Design a floor robot's upper structure; 60,000 a year, dusty rooms. Datum: floor under the body's centre; x left, y rearward, z up, mm.
- Chassis: joint r 159.6, z 27, rear half; in front, a wall behind the bumper, r 144.5–147.2 (r 140–142 from y −25 to 3), top z 58; 2.9 screws from below, seats z 58 at (±82.5, −61), (±106, 77), (±48, 122).
- Top disc r 143.5, z 70.5–79. Front part: screws (±83, −75), (±57, −75), (±20, −130). Rear part: 2 mm hinge pins at (±70, −82.5, 73.5), magnet (0, 125).
- Button board: z 70.5, screws (±27.5, −100).
- Bin 124 × 84, y −22 to 62, lifts out; its 37.4 outlet faces the fan at (0, 68, 43.5). Exhaust leaves rearward.
- Bumper moves 4 back, 3 sideways; over the chassis wall reach its fingers, 9.6 wide at x ±106, z 59.9–66.3, and runners, 4 wide at x ±35.5, z 58.1–61.1; springs 6.2 wide end at (±75, −117, 63.5); switches at (±94.8, −82.7), tops z 63.8, turned 32°.
- Infrared boards: r 143.5, at 0, ±40 and ±72° from the front, tops z 57.8, kept down by the shell. Buzzer below (−16, −40). Foam pad on the fan's back, 20 × 7, y 87.2–90.2 when free, mid-height z 64, leans on the shell.
- 100 N on top must reach the wheel hoods, z 66, x 93–131.

One ABS moulding joins the rear wall, deck and bin well, so the bin and both parts of the top disc locate from the same piece. At this volume the mould pays, even with a slide for the ten exhaust slots.

The deck is 3 mm thick, with its top at z 70.5. Behind y −50 it rises to z 74, which gives height inside. The well leaves 0.6 mm round the bin at its top, and opens at the rear so that the outlet can drop in beside the fan.

Ribs 1.8 mm thick end 0.15 mm above the wheel hoods. They touch only under load, so they don't disturb the seam. One bent wall on each side leads the exhaust to the slots.

Each spring seat flares forward by 3 mm to each side, as the bumper carries the spring's front end sideways. Beside each switch a stop takes the bumper's push, so the lever doesn't have to.

CAD program (build123d, mm):

```python
"""Top shell."""

import math
from build123d import *

DRAFT, SHUT_OFF = 0.6, 3  # the second where cavity and core shut on each other
FLOOR_T = 3
PILOT_S, CLEAR_S, BOSS_S = 1.75, 2.4, 5  # for 2.2 thread-forming screws
PILOT_L = 2.3
BOSS_L = 6.4
PIN_FREE = 2.12
RADIUS, TOP = 160, 79
BELLY = 12
SEAM = 27
FLOOR = BELLY + FLOOR_T
SEAM_R = 159.6
SHOULDER_R = 158.2
SHOULDER = 66
RIM_OUT, RIM_IN = 154.2, 152.2
GAP = 3  # half the gap between bumper and rear wall
GAP_EDGE, GAP_BREAK = SEAM_R - 0.3, 25  # the rear wall's ends have a fine edge break, along which the mould parts
DECK, PLATEAU, PLATEAU_R, PLATEAU_FRONT, LEDGE_R = 70.5, 74, 138.5, -50, 150.5
CEILING, ROOF = DECK - FLOOR_T, PLATEAU - 2.8
LID_EDGE = -67.45
WAIST, WAIST_STEP = 53, 0.35
FENCE_IN = 144.5  # the fence is the chassis wall behind the bumper
FENCE_OUT = 147.2
FENCE_TOP = 58
VENT_X, VENT_W, VENT_LOW, VENT_PITCH, VENT_H, VENTS = 48, 52, 36, 5, 2.4, 5  # exhaust slots
ROOF_RIBS = [((68, 52), (120, 52)), ((92, 52), (92, 96)), ((22, 106), (80, 106))]
DUCT = [(45.5, 69.4), (56, 69.4), (80, 96), (80, 134.4)]
DUCT_TOP = SEAM + 2
SHELL_SCREWS, SHELL_SEAT = [(82.5, -61), (106, 77), (48, 122)], 58
BUMP, SWAY = 4, 3  # travel, and float to each side
NICHE_R, NICHE_FRONT = 142, -25  # the fence steps in at each side, from this y rearward
FINGER = (106, -89)
FINGER_W = 9
FINGER_ANGLE = 32
BUMP_SWITCH_Z, BUMP_SWITCH_ASIDE, RUNNER = 57.4, 6.2, (35.5, -140.3)  # two runners ride on the fence
BUMP_SPRING_X, BUMP_SPRING_Z, BUMP_SPRING_FRONT, BUMP_SPRING_L = 75, 63.5, -133, 16
EYE_ANGLES = (0, 40, -40, 72, -72)
EYE_R = 143.5
HINGE_X = 70
HINGE_Y = -82.5
HINGE_Z = 73.5
HINGE_W = 16.5
EYE_LUG = 2.25
LID_PIN_L = 28
SADDLE = HINGE_W / 2 + EYE_LUG + 1.7
PANEL_SCREWS = [(HINGE_X + 13, -75), (HINGE_X - 13, -75), (20, -130)]
MAGNET_Y = 125
BUTTON_Y = -100
BUTTON_SCREW_X = 27.5
WHEEL_Y = 7
WHEEL_D = 62
WHEEL_MESHES = [(0.5, 12, 30), (0.5, 12, 30), (0.6, 12, 32), (0.6, 12, 36)]  # module, pinion, wheel: 50 to 1
SHAFTS = [sum(m * (a + b) / 2 for m, a, b in WHEEL_MESHES[:k]) for k in range(1, 5)]
ARM = SHAFTS[-1]
PIVOT_Z = 41
SLOPE = math.degrees(math.asin((PIVOT_Z - WHEEL_D / 2) / ARM))
PIVOT_Y = WHEEL_Y - ARM * math.cos(math.radians(SLOPE))
HOOD_TOP = 66
HOOD_RIBS = [((93, -46), (93, 40)), ((93, WHEEL_Y), (131, WHEEL_Y)), ((93, PIVOT_Y), (126, PIVOT_Y))]  # lead a load on the top straight to the wheels
LEVER_FREE = 11.25
BUZZER = (-16, -40)
BIN_W = 124
BIN_FRONT = -22
BIN_REAR = 62
BIN_Y = (BIN_FRONT + BIN_REAR) / 2
LATCH_KNEE = 52.5
LATCH_FLARE = 4
COLLAR_D = 37.4
FAN_Z = 43.5
FAN_FACE = 68.4
FAN_DEEP = 17
FAN_COVER_T = 1.8
FAN_Y, GATE_TOP = FAN_FACE + FAN_DEEP + FAN_COVER_T, FAN_Z + COLLAR_D / 2 + 0.6
FAN_PAD = (20, 7, 3)
FAN_PAD_Z = 64
SWITCH_T = 6.4
SWITCH_PITCH = 9.5


def sin(angle):
    return math.sin(math.radians(angle))


def cos(angle):
    return math.cos(math.radians(angle))


def lean(height, angle=DRAFT):
    return abs(height) * math.tan(math.radians(angle))


def pairs(*points):
    """Each point and its twin across the middle plane."""
    return [(side * x, y) for x, y in points for side in (1, -1)]


def shape(points, corner=0):
    """A closed outline. A point of four numbers is reached by an arc through its last two."""
    legs = zip(points, [*points[1:], points[0]])
    face = Face(Wire([Edge.make_three_point_arc(a[:2], b[2:], b[:2]) if len(b) == 4 else Edge.make_line(a[:2], b) for a, b in legs]))
    return face.fillet_2d(corner, face.vertices()) if corner else face


def rect(x0, x1, y0, y1, corner=0):
    return shape([(x0, y0), (x1, y0), (x1, y1), (x0, y1)], corner)


def plate(width, length, corner=0, at=(0, 0)):
    return rect(at[0] - width / 2, at[0] + width / 2, at[1] - length / 2, at[1] + length / 2, corner)


def bar(start, end, width):
    side = (Vector(end) - Vector(start)).normalized().rotate(Axis.Z, 90) * width / 2
    return shape([tuple(p)[:2] for p in (Vector(start) - side, Vector(end) - side, Vector(end) + side, Vector(start) + side)])


def segment(radius, front, corner):
    """The part of a circle behind y = front."""
    x = math.sqrt(radius**2 - front**2)
    return shape([(x, front), (-x, front, 0, radius)], corner)


def both(*faces):
    return [*faces, *(face.mirror(Plane.YZ) for face in faces)]


def drafted(face, z0, z1, draft=DRAFT):
    """The face raised or sunk from z0, where it is widest, to z1."""
    face, rise = face if face.normal_at().Z > 0 else -face, (0, 0, abs(z1 - z0))
    solid = Solid.extrude_taper(face, rise, draft) if draft else Solid.extrude(face, rise)
    return Pos(0, 0, z0) * (solid if (solid.center().Z > 0) == (z1 > z0) else solid.mirror(Plane.XY))


def level_edges(solid, z):
    return solid.edges().filter_by(lambda edge: all(abs((edge @ t).Z - z) < 0.005 for t in (0, 0.4, 1)))


def blended(face, z0, z1, draft=DRAFT, end=0, root=0):
    """As drafted, with its edges at z1 rounded (end), and a fillet to the face that it stands on at z0 (root)."""
    solid = drafted(face, z0, z1, draft)
    if end:
        solid = solid.fillet(end, level_edges(solid, z1))
    if root:
        ground = drafted(plate(4 * RADIUS, 4 * RADIUS), z0, 2 * z0 - z1, 0)
        standing = solid + ground
        solid = standing.fillet(root, level_edges(standing, z0).filter_by(lambda edge: edge.length < 4 * RADIUS - 1)) - ground
    return solid


def pad(faces, z0, z1, draft=DRAFT, on=Plane.XY, mode=Mode.ADD, **radii):
    add([on.location * blended(face, z0, z1, draft, **radii) for face in (faces if isinstance(faces, list) else [faces])], mode=mode)


def pocket(faces, z0, z1, draft=DRAFT, on=Plane.XY, **radii):
    pad(faces, z0, z1, draft, on, Mode.SUBTRACT, **radii)


def posts(points, d, z0, z1, draft=DRAFT, on=Plane.XY, mode=Mode.ADD):
    high = abs(z1 - z0)
    feet = [Plane((*p, z0), z_dir=(0, 0, z1 - z0)) for p in points]
    add([on.location * (Solid.make_cone(d / 2, d / 2 - lean(high, draft), high, foot) if draft else Solid.make_cylinder(d / 2, high, foot)) for foot in feet], mode=mode)


def holes(points, d, z0, z1, draft=DRAFT, on=Plane.XY):
    posts(points, d, z0, z1, draft, on, Mode.SUBTRACT)


def turned(section, arc=180, at=(0, 0)):
    """A section of (r, z) points turned about an upright axis, arc degrees each way from the front."""
    return Pos(*at) * Rot(0, 0, -90 - arc) * Solid.revolve(Plane.XZ * shape(section), 2 * arc, Axis.Z)


def turn(section, arc=180, mode=Mode.ADD):
    add(turned(section, arc), mode=mode)


CENTRE = [(0, 0)]
ALONG_X = Plane.YZ  # sketch in (y, z), depth x
ALONG_Y = Plane.XZ  # sketch in (x, z), depth -y
SIDES = (1, -1)
FINGERS = [Plane((s * FINGER[0], FINGER[1], BUMP_SWITCH_Z + SWITCH_T / 2), (s * cos(FINGER_ANGLE), sin(FINGER_ANGLE), 0), (0, 0, -s)).location for s in SIDES]
BUMP_SWITCHES = [at * Pos(-BUMP_SWITCH_ASIDE, -LEVER_FREE, -SWITCH_T / 2) for at in FINGERS]


def spots(places, points):
    return [tuple((place * Pos(*p)).position)[:2] for place in places for p in points]


BUMP_SCREWS = spots(BUMP_SWITCHES, pairs((SWITCH_PITCH / 2, 0)))
CROWN = [(SHOULDER_R, SHOULDER), (RIM_OUT, TOP, 157.1, 72.8), (RIM_IN, TOP)]  # the rim round the top disc


def across(front, rear, z0, z1):
    return drafted(rect(-200, 200, front, rear), z0, z1)


def duct_walls(width, z0, z1, root=0):
    with BuildLine() as line:
        FilletPolyline(DUCT, radius=3)
    wall = blended(Face(line.wire().offset_2d(width / 2)), z0, z1, root=root)
    return [wall, wall.mirror(Plane.YZ)]


def bin_well():
    return drafted(rect(-BIN_W / 2 - 0.6, BIN_W / 2 + 0.6, BIN_FRONT - 0.6, BIN_REAR + 0.6, 6.6), PLATEAU, FLOOR + 2.5)


def collar_way(grow=0):
    """Lets the bin's collar down to the fan."""
    half, rear = COLLAR_D / 2 + 1 + grow, FAN_FACE - 2 + grow
    return drafted(rect(-half, half, BIN_REAR - 3, rear), ROOF if grow else PLATEAU, GATE_TOP)


def side_gap():
    """All that lies ahead of the rear wall's ends."""
    return ALONG_X.location * drafted(shape([(-200, 0), (GAP + 0.8, 0), (GAP, CEILING), (GAP + 0.2, TOP + 1), (-200, TOP + 1)]), -200, 200, 0)


def gap_breaks():
    """The broken outer edges of the rear wall's ends."""
    foot, high = GAP + 0.8 * (1 - SEAM / CEILING), CEILING - SEAM
    section = Pos(GAP_EDGE, foot, SEAM) * shape([(0, 0), (4, -2), (4, lean(4, GAP_BREAK))])
    cutter = Solid.extrude(section, Vector(-lean(high, SHUT_OFF), GAP - foot, high) * (TOP - SEAM) / high)
    return [cutter, cutter.mirror(Plane.YZ)]


def fan_gate():
    """The opening of the bin's well toward the fan."""
    half = COLLAR_D / 2 + 3.5
    return ALONG_Y.location * drafted(chevron([(half + lean(GATE_TOP - FLOOR, SHUT_OFF), FLOOR), (half, GATE_TOP)]), 4 - BIN_REAR, -FAN_FACE, 0)


def vents():
    slots = [plate(VENT_W, VENT_H + 0.8, 1.5, p) for k in range(VENTS) for p in pairs((VENT_X, VENT_LOW + k * VENT_PITCH))]
    return [ALONG_Y.location * drafted(face, -RADIUS - 16, -136) for face in slots]


def chevron(half, corner=0):
    return shape([*half, *[(-x, y) for x, y in reversed(half)]], corner)


inside = [(153.3, CEILING), (153.7, 75), (154.6, 75), (155.3, SHOULDER), (156.5, SEAM + 2.2), (158.35, SEAM + 2.2), (158.4, SEAM)]
seat, button = BUMP_SPRING_FRONT + BUMP_SPRING_L, pairs((BUTTON_SCREW_X, BUTTON_Y))
funnel, backing = [(3.4, 0.1), (3.6, -2), (3.8 + SWAY, -8), (3.8 + SWAY, -16)], FAN_Y + 0.7 * FAN_PAD[2]
on_switch = lambda x0, x1, y0, y1: shape(spots(BUMP_SWITCHES[:1], [(x0, y0), (x1, y0), (x1, y1), (x0, y1)]))
saddles = [plate(2.8, 6, 0, (HINGE_X + s * SADDLE, HINGE_Y)) for s in SIDES]
recesses = lambda g: [rect(BIN_W / 2 - 3, BIN_W / 2 + 8 + g, BIN_Y - 30 - g, BIN_Y + 30 + g, 2), rect(-BIN_W / 2 - 15 - g, 3 - BIN_W / 2, BIN_Y - 14 - g, BIN_Y + 14 + g, 2)]
with BuildPart() as shell:
    # rear wall and rim, closed at each side gap
    turn([(SEAM_R, SEAM), (SHOULDER_R + WAIST_STEP + 0.4, WAIST), (SHOULDER_R + 0.4, WAIST + WAIST_STEP), *CROWN, (RIM_IN - 1, DECK), (LEDGE_R - 1, DECK), (LEDGE_R - 1, CEILING), *inside])
    add(Rot(0, 0, 180) * turned([(LEDGE_R, DECK), (RIM_IN - 1, DECK), (RIM_OUT - 0.7, TOP), (LEDGE_R, TOP)], 6), mode=Mode.SUBTRACT)  # room for a finger at the lid's tab
    pad(both(rect(NICHE_R - 2.2, 157.6, GAP - 1, GAP + 3)), CEILING, SEAM)
    pad(both(rect(152.8, 155.8, GAP - 1, GAP + 3.1)), 75.1, CEILING - 0.1)
    add(side_gap(), mode=Mode.SUBTRACT)
    add(gap_breaks(), mode=Mode.SUBTRACT)
    # deck, with the skirt that meets the chassis behind the bumper
    posts(CENTRE, 2 * LEDGE_R, CEILING, DECK, 0)
    turn([(FENCE_IN + 0.4, FENCE_TOP), (FENCE_OUT - 0.4, FENCE_TOP), (FENCE_OUT - 0.2, CEILING), (FENCE_IN + 0.2, CEILING)], 91.8)
    add(turned([(NICHE_R - 1.9, FENCE_TOP), (NICHE_R - 0.35, FENCE_TOP), (NICHE_R - 0.2, CEILING), (NICHE_R - 2.05, CEILING)]) & across(NICHE_FRONT - 2.2, GAP + 1.5, CEILING, FENCE_TOP))
    pad(both(rect(138.6, 143.4, NICHE_FRONT - 2.1, NICHE_FRONT - 0.2)), CEILING, FENCE_TOP)
    pad(segment(PLATEAU_R, PLATEAU_FRONT, 8), DECK, PLATEAU, 15)
    pocket(segment(PLATEAU_R - 2, PLATEAU_FRONT + 2, 6), CEILING, ROOF, 15)
    # bin well, with recesses for the bin's hinge and latch, and the fan's gate
    pad(rect(-BIN_W / 2 - 2.3, BIN_W / 2 + 2.3, BIN_FRONT - 2.3, BIN_REAR + 2.3, 8.3), ROOF, FLOOR + 2.5)
    pad(recesses(1.8), ROOF, LATCH_KNEE - LATCH_FLARE - 3.8)
    add(collar_way(1.7))
    add([bin_well(), collar_way()], mode=Mode.SUBTRACT)
    pocket(recesses(0), PLATEAU, LATCH_KNEE - LATCH_FLARE - 2)
    add(fan_gate(), mode=Mode.SUBTRACT)
    # exhaust, backing for the fan, ribs
    add(vents(), mode=Mode.SUBTRACT)
    lining = turned([(0, SEAM), (158, SEAM), (157, SHOULDER), (155.2, 75.6), (153.2, 75.6), (152.5, CEILING + 1), (PLATEAU_R - 2, CEILING + 1), (PLATEAU_R - 2.5, ROOF + 1), (0, ROOF + 1)])
    add([wall & lining for wall in duct_walls(2.3, 76, DUCT_TOP + 0.2)])
    pad(plate(FAN_PAD[0], 1.8, 0, (0, backing + 0.85)), ROOF, FAN_PAD_Z - 4)
    pad(both(bar((7, backing + 1), (7, backing + 8), 1.5)), ROOF, FAN_PAD_Z - 2)
    pocket(shape([(backing - 0.2, FAN_PAD_Z - 1), (backing - 0.2, FAN_PAD_Z - 4), (backing + 1, FAN_PAD_Z - 4)]), -FAN_PAD[0], FAN_PAD[0], 0, ALONG_X)
    pad(both(*[bar(*ends, 1.8) for ends in HOOD_RIBS]), ROOF, HOOD_TOP + 0.15)
    pad(both(*[bar(*ends, 1.5) for ends in ROOF_RIBS]), ROOF, ROOF - 9)
    holes([(BUZZER[0] + dx, BUZZER[1] + dy) for dx, dy in ((0, 0), *pairs((3.5, 3.5), (3.5, -3.5)))], 2, PLATEAU, ROOF, 0)
    # lid: saddles, slots for its arms, magnet
    pad(both(*saddles), DECK, HINGE_Z + 1)
    pocket(both(plate(LID_PIN_L + 2, PIN_FREE, 0, (HINGE_X, HINGE_Y))), HINGE_Z + 1, HINGE_Z, 0)
    for side in SIDES:
        holes([(HINGE_Y, HINGE_Z)], PIN_FREE, side * (HINGE_X - SADDLE - 2), side * (HINGE_X + SADDLE + 2), 0, ALONG_X)
    pocket(both(rect(HINGE_X - HINGE_W / 2 - 0.25, HINGE_X + HINGE_W / 2 + 0.25, HINGE_Y - 4.6, LID_EDGE + 4.6)), DECK, CEILING, 0)
    posts([(0, MAGNET_Y)], 9.4, ROOF, PLATEAU - 4.6)
    holes([(0, MAGNET_Y)], 6.1, PLATEAU, PLATEAU - 3, 0)
    # bumper: spring seats, notches for its fingers and runners, switch bosses and stops; ribs over the infrared boards
    pad(both(rect(BUMP_SPRING_X - 6.2, BUMP_SPRING_X + 6.2, seat - 4, seat + 2)), CEILING, BUMP_SPRING_Z - 4)
    pocket(both(Pos(BUMP_SPRING_X, seat) * chevron(funnel)), FENCE_TOP - 1, BUMP_SPRING_Z + 3.4)
    pocket(both(plate(5 + 2 * SWAY, 14, 0, (RUNNER[0], -141))), FENCE_TOP - 1, FENCE_TOP + 3.3)
    pocket(both(plate(FINGER_W + 2 * SWAY + 2.5, 28, 0, (FINGER[0], FINGER[1] - 11))), FENCE_TOP - 1, CEILING - 0.6)
    posts(BUMP_SCREWS, BOSS_S - 0.4, CEILING, BUMP_SWITCH_Z + SWITCH_T)
    stop = LEVER_FREE - BUMP * cos(FINGER_ANGLE)
    pad(both(on_switch(1, 13, stop - 2.4, stop), on_switch(3.75, 5.75, 1.5, stop - 1), on_switch(10, 12, -2, stop - 1)), CEILING, BUMP_SWITCH_Z + SWITCH_T)
    holes(BUMP_SCREWS, PILOT_S, BUMP_SWITCH_Z + SWITCH_T, DECK)
    pad([Rot(0, 0, a) * rect(-0.9, 0.9, -FENCE_IN - 1, 1.5 - EYE_R) for a in EYE_ANGLES], CEILING, FENCE_TOP)
    # button board, front panel, shell screws
    posts(button, BOSS_S, CEILING, CEILING - 3)
    holes(button, PILOT_S, DECK, CEILING - 3)
    pocket(plate(18, 22, 2, (0, BUTTON_Y - 4)), DECK, CEILING, 0)
    holes(pairs(*PANEL_SCREWS), BOSS_S + 0.2, DECK, DECK - 1, 0)
    holes(pairs(*PANEL_SCREWS), CLEAR_S, DECK, CEILING, 0)
    for point, under in zip(SHELL_SCREWS, (CEILING, ROOF, ROOF)):
        posts(pairs(point), BOSS_L, under, SHELL_SEAT)
        holes(pairs(point), PILOT_L, SHELL_SEAT, under)

result = shell.part
```
